Two keys on a microplate sealer's control panel, one for the drawer and one to start a run, each pass a fingertip's push to a small switch behind the panel. Heights are from the panel's outer face, positive toward the user.

- Switch plunger: 3.5 mm in diameter, its end at +0.5 mm; the switch's body begins at −8 mm
- Switch action: 2.6 N over 0.3 mm; the switch also returns the button
- Panel wall: from −0.5 to −3 mm, with a 14.3 mm hole whose axis leans 10° from the button's and crosses it at mid-wall
- The button must not fall out or be pulled out to the front
- Stacked tolerances must never hold the switch down
- Easy to find and press with gloves
- Wiped with 70 % ethanol
- 2,000 a year, two in each machine

At 2,000 a year a small ABS moulding fits, and it can combine cap, flange and socket in one piece.

The cap is 13.5 mm in diameter and stands 2 mm proud, so it is still 1.7 mm proud when pressed. The hole leans through a 2.5 mm wall, which shifts it by 0.22 mm at each face. That leaves just under 0.2 mm around the cap at the tightest point.

A 17 mm flange behind the panel is wider than the hole and keeps the button in. It rests 0.5 mm behind the wall. If it touched the wall, a small error in height could press the switch for good.

The socket in the middle is 4 mm deep. Its bore narrows from 3.5 to 3.42 mm, so it grips the plunger, and its end bears on the plunger's tip. The cap is hollow, with 1.5 mm walls and top, to cool evenly.

The model, in CadQuery:

```python
"""Button."""

import cadquery as cq

WALL = 3
KEY_D = 13.5
KEY_PROUD = 2
KEY_FLANGE = (KEY_D + 3.5, 1.2)
KEY_FLOAT = 0.5
PANEL_PCB_DEPTH = 11.5
SWITCH_H = 12
PLUNGER_D = 3.5


def rod(d, z0, z1):
    return cq.Workplane("XY").workplane(offset=z0).circle(d / 2).extrude(z1 - z0)


def cone(d0, d1, z0, z1):
    return cq.Workplane(obj=cq.Solid.makeCone(d0 / 2, d1 / 2, z1 - z0, pnt=cq.Vector(0, 0, z0)))


flange, ceiling = -WALL - KEY_FLOAT, SWITCH_H - PANEL_PCB_DEPTH  # clear of the bezel, so that no tolerance holds the switch down

key = cone(KEY_D, KEY_D - 0.2, flange, KEY_PROUD).faces(">Z").edges().fillet(1)
cavity = cone(KEY_D - 3, KEY_D - 3.2, flange - KEY_FLANGE[1], ceiling).faces(">Z").edges().fillet(0.6)

result = (
    key.union(rod(KEY_FLANGE[0], flange - KEY_FLANGE[1], flange))
    .cut(cavity)
    .union(cone(PLUNGER_D + 1.7, PLUNGER_D + 1.8, ceiling - 4, ceiling))  # socket that grips the switch's plunger
    .cut(cone(PLUNGER_D, PLUNGER_D - 0.08, ceiling - 4, ceiling))
)
```
